A ball nut has to push a carriage along its rail, and this block joins the two. Taking the screw's axis as datum, the carriage deck's flat underside lies 25 mm above it and offers four M6 clearance holes on 26 mm along by 68 mm across; M6 x 20 screws reach 12 mm below that face. The nut's body is 36 mm across and 41 mm long behind a 10 mm flange, which is 58 mm wide with flats 44 mm apart, top and bottom. Six M6 clearance holes lie on a 47 mm circle at 0, 45, 135, 180, 225 and 315° from horizontal. The frame's ties pass 30 mm below the axis, and the carriage's sides stand 172 mm apart. Thrust is 1500 N steady and 3000 N at peak, both ways. Ten a year.

The thrust acts 25 mm below the deck, so it also tries to tilt the block: 3000 x 0.025 = 75 N m. Over the 26 mm screw pitch that is 2.9 kN, or 1.45 kN on each of two M6. Four M6 at about 9 kN hold 0.15 x 36 = 5.4 kN against sliding.

A block of 6061-T6, 44 x 80 x 48 mm, is milled and bored. Its 44 mm length covers the nut's 41 mm body. It reaches 23 mm below the axis, 1 mm past the flange's flat, and clears the ties by 7 mm.

The bore is 36.04 mm, so it centres the nut, with a small lead-in on the flange side. About 2.5 mm of metal remains between it and the six M6 threads.

The deck screws have 13.5 mm of thread for their 12 mm of reach. They stand outside the bore and the nut's threads, so no holes meet.

The part in build123d (millimetres):

```python
"""Nut housing."""

import math
from build123d import *

HIGH = (Align.CENTER, Align.CENTER, Align.MAX)
X = Vector(1, 0, 0)
PITCH = {2.5: 0.45, 3: 0.5, 4: 0.7, 5: 0.8, 6: 1, 8: 1.25, 12: 1}
PLAY = 0.04
LEAD_IN = 0.5
FRAME_TOP = 124
BLOCK_H = 30
CARRIAGE_H = 40
CARRIAGE_DECK = 15
CARRIAGE_Z = FRAME_TOP + BLOCK_H
DECK_Z = CARRIAGE_Z + CARRIAGE_H
SCREW_Z = FRAME_TOP + 30
NUT_D = 36
NUT_FLANGE_T = 10
NUT_PCD = 47
NUT_ANGLES = (0, 45, 135, 180, 225, 315)
NUT_BOX_L, NUT_BOX_W, NUT_BOX_UNDER, NUT_BOX_HOLES = 44, 80, 23, (26, 68)
NUT_BOX_OVER = DECK_Z - CARRIAGE_DECK - SCREW_Z


def polar(r, angle, z=0.0):
    return Vector(r * math.cos(math.radians(angle)), r * math.sin(math.radians(angle)), z)


def ring(pcd, angles, z=0.0):
    return [polar(pcd / 2, a, z) for a in angles]


def grid(dx, dy, z=0.0):
    return [Vector(sx * dx / 2, sy * dy / 2, z) for sx in (-1, 1) for sy in (-1, 1)]


def frame(origin, z_dir, x_dir=None):
    return Location(Plane(origin=origin, x_dir=x_dir, z_dir=z_dir))


def outline(points, plane=Plane.XY):
    """A face from corners (x, y) or rounded corners (x, y, radius)."""
    with BuildSketch(plane) as sketch:
        corners = [tuple(p[:2]) for p in points]
        area = sum(a[0] * b[1] - b[0] * a[1] for a, b in zip(corners, corners[1:] + corners[:1]))
        Polygon(*(corners if area > 0 else corners[::-1]), align=None)
        for p in points:
            if len(p) > 2:
                fillet(sketch.vertices().sort_by_distance((p[0], p[1], 0))[0], p[2])
    return sketch.sketch


def half_section(points):
    """Corners (radius, z) of a round piece, to be revolved about z."""
    return outline(points, Plane.XZ)


def tap_depths(m, grip):
    """Thread and drill depth of a blind hole for a screw that goes in by grip."""
    thread = math.ceil(2 * (grip + 1.5 * PITCH[m])) / 2
    return thread, math.ceil(2 * (thread + 2 * PITCH[m])) / 2


def tapped(m, grip):
    """A blind tapped hole below z = 0."""
    thread, deep = tap_depths(m, grip)
    core = (m - PITCH[m]) / 2
    with BuildPart() as hole:
        revolve(half_section([(0, 1), (m / 2, 1), (m / 2, -thread), (core, -thread), (core, -deep), (0, -deep - 0.4 * core)]), Axis.Z)
    return hole.part


NUT_BOX_SINK = 7
NUT_BOX_GRIP, NUT_GRIP = 20 - (CARRIAGE_DECK - NUT_BOX_SINK), 20 - NUT_FLANGE_T
NUT_SCREWS = [Vector(NUT_BOX_L / 2, p.X, p.Y) for p in ring(NUT_PCD, NUT_ANGLES)]

with BuildPart() as box:
    with Locations((0, 0, NUT_BOX_OVER)):
        Box(NUT_BOX_L, NUT_BOX_W, NUT_BOX_OVER + NUT_BOX_UNDER, align=HIGH)
    with Locations(frame((NUT_BOX_L / 2, 0, 0), X)):
        CounterSinkHole((NUT_D + PLAY) / 2, NUT_D / 2 + LEAD_IN, counter_sink_angle=90)
    with Locations(*[frame(p, X) for p in NUT_SCREWS]):
        add(tapped(6, NUT_GRIP), mode=Mode.SUBTRACT)
    with Locations(*grid(*NUT_BOX_HOLES, NUT_BOX_OVER)):
        add(tapped(6, NUT_BOX_GRIP), mode=Mode.SUBTRACT)

result = box.part
```
